We need an end fitting for the truss's carbon struts, 800 a year. The tube is 30 mm outside, ground to +0/-0.05 mm, and a jig sets the strut's length from hole to hole.

Measure from the axis of the 8 mm pin. The fitting enters a fork slot 6.1 mm wide. The cheeks are 24 mm tall and reach 11 mm past the pin towards the tube; the slot's floor is 15 mm behind the pin. At other nodes the fitting lies flat on an upright M8 bolt, in a layer 6 mm high. There, two more 30 mm tubes leave at 45 degrees to either side, with their axes in the same plane.

Worst loads are 2.0 kN along the tube and, from a motor's torque, 6.6 N m sideways at the fork's mouth. Outdoors, dry.

The fitting has to be 6 mm thick at the pin and round at the tube, so it is turned from 7075 bar and then milled flat on both sides. The hole is reamed to 8.1 mm.

The nose is a ball of 11 mm radius, which stays 4 mm off the slot's floor. Sideways bending governs the flat: 6.6 N m on a section of about 22 x 6 mm gives 50 MPa, which 7075 carries easily.

The flats end 40 mm from the pin, and the sleeve reaches its full 33 mm at 60 mm. Sleeves at 45 degrees to each other would collide if they began much nearer than 40 mm.

The tube is bonded into a socket 100 mm deep, where 2.0 kN makes only 0.2 MPa of shear. The 30.2 mm bore leaves 0.1 mm of glue all round. A thin glass scrim goes into that gap: it centres the tube and keeps the carbon off the aluminium, which would corrode where they touch. Glue goes in through a 2.5 mm hole near the socket's floor. The tube's open end is only 5.5 mm from that hole and the mouth is 94 mm away, so the glue would run into the tube and leave much of the gap dry. Each tube end must therefore be closed with a flush foam plug before bonding; then the glue drives the air out at the mouth.

The part in CadQuery (millimetres):

```python
"""Centre eye."""

import math

import cadquery as cq

TUBE_D = 30
SLIM_D = 22
BOND, LEAD_IN = 0.2, 0.5  # glue gap on the diameter, chamfer at mouths and ends
EYE_T, EYE_ROOT = 6, 2  # an eye's thickness is one layer of a node's stack
PIN_HOLE = 8.1
GLUE_HOLE, GLUE_RISE = 2.5, 6  # glue is injected so far from a socket's floor, until it shows all round the mouth
SLEEVE_D, SLEEVE_END, SOCKET_FLOOR, FLAT_END = 33, 160, 60, 40  # lengths from the eye's hole
CENTRE_NOSE, OFFSET_NOSE = 22, 27
SLIM_SLEEVE_D, SLIM_SLEEVE_END, SLIM_FLOOR, SLIM_FLAT_END, SLIM_NOSE = 25, 150, 45, 25, 20
EYES = {
    "Centre eye": (CENTRE_NOSE, FLAT_END, SLEEVE_D, SOCKET_FLOOR, SLEEVE_END, TUBE_D + BOND, 0),
    "Offset eye": (OFFSET_NOSE, FLAT_END, SLEEVE_D, SOCKET_FLOOR, SLEEVE_END, TUBE_D + BOND, EYE_T),
    "Slim eye": (SLIM_NOSE, SLIM_FLAT_END, SLIM_SLEEVE_D, SLIM_FLOOR, SLIM_SLEEVE_END, SLIM_D + BOND, 0),
}
name = "Centre eye"

nose, flat_end, sleeve, floor, end, bore, offset = EYES[name]
mid = nose / 2 * math.sqrt(0.5)
body = (
    cq.Workplane("XY")
    .moveTo(-nose / 2, 0)
    .threePointArc((-mid, mid), (0, nose / 2))
    .lineTo(flat_end, nose / 2)
    .lineTo(floor, sleeve / 2)
    .lineTo(end, sleeve / 2)
    .lineTo(end, bore / 2 + LEAD_IN)
    .lineTo(end - LEAD_IN, bore / 2)
    .lineTo(floor, bore / 2)
    .lineTo(floor, 0)
    .close()
    .revolve(360, (0, 0, 0), (1, 0, 0))
)
flats = (
    cq.Workplane("XY")
    .pushPoints([(0, 0, offset + side * (EYE_T + sleeve) / 2) for side in (-1, 1)])
    .box(2 * flat_end, 2 * sleeve, sleeve)
    .edges("|Y")
    .fillet(EYE_ROOT)
)
pin_hole = cq.Workplane("XY").circle(PIN_HOLE / 2).extrude(sleeve, both=True)
glue_hole = cq.Workplane("XY").center(floor + GLUE_RISE, 0).circle(GLUE_HOLE / 2).extrude(sleeve)

result = body.cut(flats).cut(pin_hole).cut(glue_hole)
```
